Around the two LED matrices of a toy robot's face goes a frame that also clamps the display board and the ends of the face pieces. Measured from the display's centre and forward from the board's front, the matrices together fill 42.2 × 21 mm and stand 6.2 mm high, the face pieces offer a ledge at 3.8 mm inside an opening of 52.9 × 31.8 mm with 7 mm corners, and their front is at 5.2 mm. The board is 45 × 22 mm with a 30 × 30 mm tab across its middle, and has 2.4 mm holes at 11 mm left, 12.9 mm up and at 11 mm right, 12.9 mm down; behind it a face plate, which holds the face pieces, backs the board at these holes and seats the heads of 9.5 mm long screws 5.1 mm behind the board's front; the face may land on the floor, nothing may mark its visible side, and 20,000 are needed a year.

A frame of 52.6 × 31.5 mm drops into the opening with 0.15 mm of play. It is 3.2 mm thick, from the ledge at 3.8 mm to 7.0 mm, so its rim stands 0.8 mm ahead of the matrices and meets the floor before they do. Inside the rim the front is dished by 1.2 mm with sloping sides. The window leaves 0.2 mm round the matrices.

Four posts reach back to the board's tab and keep it level. The two over its holes have 1.7 mm pilots for 2.2 mm thread-forming screws from behind, so no screw shows. The pilots stop 0.9 mm under the dish. Tightening them clamps the board and traps the face pieces on their ledge. The other two posts take no screws, but if solid they would be 4.2 mm thick behind a front of 2.0 mm, and would leave sink marks on the visible side. So each has the same blind 1.7 mm hole, which leaves a wall of 1.25 mm round it.

It is injection moulded in ABS. The gate would scar a visible face, so a fifth, thinner pip stands at 17.6 mm across and 12.9 mm up, beside the board, and takes the gate on its hidden end.

CAD program (FreeCAD, mm):

```python
"""Bezel. Seen from the front, x is to the right, y up and z forward; the display board's front lies at z = 12.2."""

import math
import FreeCAD as App
import Part
from FreeCAD import Vector

DRAFT = 0.7
SLOPE = math.tan(math.radians(DRAFT))
SCREW_PILOT = 1.7
SCREW_BOSS = 4.4
BEZEL_W, BEZEL_H, BEZEL_R, BEZEL_BACK, BEZEL_T = 52.6, 31.5, 7, 16, 3.2
BEZEL_PIP, BEZEL_PIP_D = (17.6, 12.9), 2.6  # stands free beside the display board, and takes the mould's gate
MATRIX = 21
FACE_SCREWS = [(-11, 12.9), (11, -12.9)]
DISPLAY_Z = 10.6
BOARD_T = 1.6


def post(d, root, tip):
    """A round post, or the core of a hole, d across at its tip and drafted toward its root."""
    height = abs(tip - root)
    return Part.makeCone(d / 2 + SLOPE * height, d / 2, height, Vector(0, 0, root), Vector(0, 0, tip - root))


def centred(w, h, r, z):
    """A rounded rectangle about the z axis, at height z."""
    x, y = w / 2, h / 2
    up = Vector(0, 0, 1)
    return Part.Wire([
        Part.makeLine(Vector(x, r - y, z), Vector(x, y - r, z)),
        Part.makeCircle(r, Vector(x - r, y - r, z), up, 0, 90),
        Part.makeLine(Vector(x - r, y, z), Vector(r - x, y, z)),
        Part.makeCircle(r, Vector(r - x, y - r, z), up, 90, 180),
        Part.makeLine(Vector(-x, y - r, z), Vector(-x, r - y, z)),
        Part.makeCircle(r, Vector(r - x, r - y, z), up, 180, 270),
        Part.makeLine(Vector(r - x, -y, z), Vector(x - r, -y, z)),
        Part.makeCircle(r, Vector(x - r, r - y, z), up, 270, 360),
    ])


def prism(w, h, r, start, end, taper=DRAFT):
    """A rounded rectangle that stands at z = start and narrows toward z = end."""
    inset = abs(end - start) * math.tan(math.radians(taper))
    outlines = [centred(w, h, r, start), centred(w - 2 * inset, h - 2 * inset, r - inset, end)]
    return Part.makeLoft(outlines, True, True)


def placed_at(points, feature):
    return [feature.translated(Vector(x, y, 0)) for x, y in points]


def make_bezel():
    front, board = BEZEL_BACK + BEZEL_T, DISPLAY_Z + BOARD_T
    posts = [(x, y) for a, y in FACE_SCREWS for x in (a, -a)]
    bezel = prism(BEZEL_W, BEZEL_H, BEZEL_R, BEZEL_BACK, front)
    bezel = bezel.makeFillet(1, [e for e in bezel.Edges if e.CenterOfMass.z > front - 0.01])
    bezel = bezel.cut(prism(BEZEL_W - 5, BEZEL_H - 4, BEZEL_R - 2.5, front, front - 1.2, 20))
    feet = placed_at(posts, post(SCREW_BOSS - 0.2, BEZEL_BACK + 0.5, board))
    feet += placed_at([BEZEL_PIP], post(BEZEL_PIP_D, BEZEL_BACK + 0.5, board))
    bezel = bezel.multiFuse(feet).removeSplitter()
    bezel = bezel.cut(prism(2 * MATRIX + 0.6, MATRIX + 0.4, 0.3, BEZEL_BACK - 0.1, front))
    # two take screws; the others are cored against sink marks
    return bezel.cut(placed_at(posts, post(SCREW_PILOT, board - 0.1, front - 2.1)))


result = make_bezel()
Part.show(result)
```
